Hold a worm and its bearings in line, as one unit that slides into a motor block. Distances run along the worm from the mesh, toward the motor, in mm.

- Bearings: two 6 x 17 x 6, at -22 to -16 and 16 to 22; end play adjustable from the far end. Thrust 740 N either way.
- Worm: 15 outside; its 5.9 shaft runs on to a 19 mm coupling at 53 to 75. Coupling screws: at 56.5 from above, at 71.5 from the side away from the wheel.
- Wheel: 75.6 across, axis 42.6 away.
- Block: 26 bore, face at 74.6, three M3 threads and a 3 mm dowel at radius 16, in a 38.1 recess. The threads lie at 0, 120 and 240 degrees and the dowel at 60, counted from the wheel's side upward. Screw heads must end by 80.9.
- A turning skirt, radius 60 to 62.5 about the wheel's axis, passes 5.7 above the worm's axis.
- Room: radius 10.9 up to 46, then 13.

An adjusting screw presses behind the mesh. 300 a year.

Alignment decides this part, so it is a turned steel tube. Both 17.01 mm bearing seats, the plug's thread, the 25.98 mm spigot and the flange are cut in one chucking. The coupling's 21 mm room follows in a second.

The far bearing is held by an M18 x 0.75 plug, the near one by a shoulder relieved to 14.5 mm so that it touches only the outer ring. At 21 mm outside, 2 mm of wall remains round the seats.

A window milled to radius 38.2 about the wheel's axis lets the wheel in with 0.4 mm to spare. It nips about 2 mm off the inner end of each seat, on the wheel's side. The tooth force pushes the worm the other way, so the loaded side stays whole.

A flat 4.5 mm above the axis passes 1.2 mm under the skirt and opens the coupling room for the first set screw. A 4.5 mm side hole reaches the second.

The part in CadQuery (millimetres):

```python
"""Worm carrier. Along z; +x faces the wheel, +y is up."""

import math
import cadquery as cq


def polar(radius, angles):
    return [(radius * math.cos(math.radians(a)), radius * math.sin(math.radians(a))) for a in angles]


class Thread:
    def __init__(self, d, pitch, core, clear):
        self.d = d
        self.pitch = pitch
        self.core = core
        self.clear = clear


M3 = Thread(3, 0.5, 2.5, 3.4)
M4 = Thread(4, 0.7, 3.3, 4.5)
M5 = Thread(5, 0.8, 4.2, 5.5)
M18_FINE = Thread(18, 0.75, 17.25, 19)
CAP_HEAD = {M3: (5.5, 3, 2.5), M4: (7, 4, 3), M5: (8.5, 5, 4)}  # ISO 4762: diameter, height, key
EDGE = 0.3  # broken edges
LEAD_IN = 0.5
SLIP = 0.02  # taken off a spigot
TABLE_D = 125
TABLE_R = TABLE_D / 2
TABLE_H = 60.2
TOP_H = 24.5
TOP_Z = TABLE_H - TOP_H
TEETH = 72
MODULE = 1
WORM_PITCH_D = 13
LEAD_ANGLE = math.degrees(math.asin(MODULE / WORM_PITCH_D))
WORM_LEAD = math.pi * MODULE / math.cos(math.radians(LEAD_ANGLE))
WHEEL_PITCH_D = TEETH * WORM_LEAD / math.pi
WORM_X = (WHEEL_PITCH_D + WORM_PITCH_D) / 2
WORM_Z = 30
WHEEL_D = 75.6  # over the horns on each side of the throat
MOTOR_Y = 145 - TABLE_R
MOTOR_PILOT_H = 1.6
ACCESS_D = 4.5  # to the coupling's set screw on the motor's shaft
WORM_BEARING_D = 17
WORM_BEARING_W = 6
WORM_SEAT_D = WORM_BEARING_D + 0.01  # the outer rings slide in by hand
SHOULDER_Y = 16
SEAT_Y = SHOULDER_Y + WORM_BEARING_W
COUPLING_L = 22
COUPLING_Y = 53  # against a shoulder of the worm
COUPLING_HUB = 7
COUPLING_SCREW_YS = (COUPLING_Y + COUPLING_HUB / 2, COUPLING_Y + COUPLING_L - COUPLING_HUB / 2)
BEARING_PLUG_L = 4
CARRIER_D = 21
CARRIER_FROM = -SEAT_Y - BEARING_PLUG_L
CARRIER_BORE = 6.8
CARRIER_RELIEF = (14.5, 1.5)  # shoulder and plug touch the outer rings only
CARRIER_WAIST_D = 17.4  # between the two seats
PLUG_GROOVE = (18.3, 1.3)  # run-out of the plug's thread: diameter, width
PLUG_THREAD_END = -SEAT_Y - 0.5
BELL_Y = 47
BELL_D = 25
BELL_BORE = 21
BELL_FLOOR = COUPLING_Y - 2
SPIGOT_Y = 60
BLOCK_BORE = 26
CARRIER_SPIGOT_D = BLOCK_BORE - SLIP
FLANGE_D = 37.8  # it lies in the motor's pilot bore
FLANGE_T = 3
CARRIER_TO = MOTOR_Y - MOTOR_PILOT_H - EDGE - CAP_HEAD[M3][1]
FLANGE_Y = CARRIER_TO - FLANGE_T
FLANGE_HOLE_R = 16
FLANGE_SCREWS = polar(FLANGE_HOLE_R, (0, 120, 240))
FLANGE_DOWEL = polar(FLANGE_HOLE_R, (60,))[0]  # clocks the window and the flat
FLANGE_DOWEL_HOLE = 3.2
WINDOW_R = WHEEL_D / 2 + 0.4
WINDOW_L = 36.5
WINDOW_CORNER = 5.5
CARRIER_FLAT = (27, SPIGOT_Y)  # passes under the top's skirt
CARRIER_FLAT_H = TOP_Z - 1.2 - WORM_Z
CARRIER_OUTSIDE = [(CARRIER_D / 2, CARRIER_FROM, LEAD_IN), (CARRIER_D / 2, BELL_Y), (BELL_D / 2, BELL_Y, 1), (BELL_D / 2, SPIGOT_Y),
                   (CARRIER_SPIGOT_D / 2, SPIGOT_Y + 1), (CARRIER_SPIGOT_D / 2, FLANGE_Y), (FLANGE_D / 2, FLANGE_Y, EDGE), (FLANGE_D / 2, CARRIER_TO, EDGE)]
CARRIER_INSIDE = [(BELL_BORE / 2, CARRIER_TO, LEAD_IN), (BELL_BORE / 2, BELL_FLOOR), (CARRIER_BORE / 2, BELL_FLOOR), (CARRIER_BORE / 2, SEAT_Y + CARRIER_RELIEF[1]),
                  (CARRIER_RELIEF[0] / 2, SEAT_Y + CARRIER_RELIEF[1]), (CARRIER_RELIEF[0] / 2, SEAT_Y), (WORM_SEAT_D / 2, SEAT_Y)]
CARRIER_WAIST = [(WORM_SEAT_D / 2, SHOULDER_Y), (CARRIER_WAIST_D / 2, SHOULDER_Y - 1), (CARRIER_WAIST_D / 2, 1 - SHOULDER_Y), (WORM_SEAT_D / 2, -SHOULDER_Y)]
CARRIER_PROFILE = [*CARRIER_OUTSIDE, *CARRIER_INSIDE, *CARRIER_WAIST, (WORM_SEAT_D / 2, PLUG_THREAD_END), (M18_FINE.d / 2, PLUG_THREAD_END), (M18_FINE.d / 2, CARRIER_FROM)]


def chamfered(profile):
    """The points of a profile; a corner (a, b, c) is chamfered by c."""
    points = []
    for k, corner in enumerate(profile):
        if len(corner) == 2:
            points.append(corner)
            continue
        for other in (profile[k - 1], profile[(k + 1) % len(profile)]):
            share = corner[2] / math.dist(corner[:2], other[:2])
            points.append(tuple(a + (b - a) * share for a, b in zip(corner[:2], other)))
    return points


groove_d, groove_w = PLUG_GROOVE
carrier = cq.Workplane("XZ").polyline(chamfered(CARRIER_PROFILE)).close().revolve(360, (0, 0, 0), (0, 1, 0))
groove = cq.Workplane("XY", origin=(0, 0, PLUG_THREAD_END)).circle(groove_d / 2).extrude(groove_w)
carrier = carrier.cut(groove)

# the window: a rounded slot, widened by the wheel's circle from a chord inside the slot
slot = (
    cq.Workplane("XY")
    .box(2 * WINDOW_R, 2 * CARRIER_D, WINDOW_L)
    .edges("|Y")
    .fillet(WINDOW_CORNER)
    .translate((WORM_X, 0, 0))
)
chord_h = WINDOW_L / 2 - WINDOW_CORNER
chord_x = -math.sqrt(WINDOW_R**2 - chord_h**2)
wheel = (
    cq.Workplane("XZ", origin=(WORM_X, 0, 0))
    .moveTo(chord_x, -chord_h)
    .threePointArc((WINDOW_R, 0), (chord_x, chord_h))
    .close()
    .extrude(CARRIER_D, both=True)
)
carrier = carrier.cut(slot).cut(wheel)

flat = cq.Workplane("XY", origin=(0, CARRIER_FLAT_H, CARRIER_FLAT[0])).box(
    FLANGE_D, FLANGE_D, CARRIER_FLAT[1] - CARRIER_FLAT[0], centered=(True, False, False)
)
carrier = carrier.cut(flat)

flange_face = cq.Workplane("XY", origin=(0, 0, CARRIER_TO))
screw_holes = flange_face.pushPoints(FLANGE_SCREWS).circle(M3.clear / 2).extrude(-FLANGE_T)
dowel_hole = (
    cq.Workplane("XY", origin=(0, 0, CARRIER_TO))
    .pushPoints([FLANGE_DOWEL])
    .circle(FLANGE_DOWEL_HOLE / 2)
    .extrude(-FLANGE_T)
)
carrier = carrier.cut(screw_holes).cut(dowel_hole)

access = cq.Workplane("YZ", origin=(0, 0, COUPLING_SCREW_YS[1])).circle(ACCESS_D / 2).extrude(-BLOCK_BORE / 2)
carrier = carrier.cut(access)

result = carrier
```
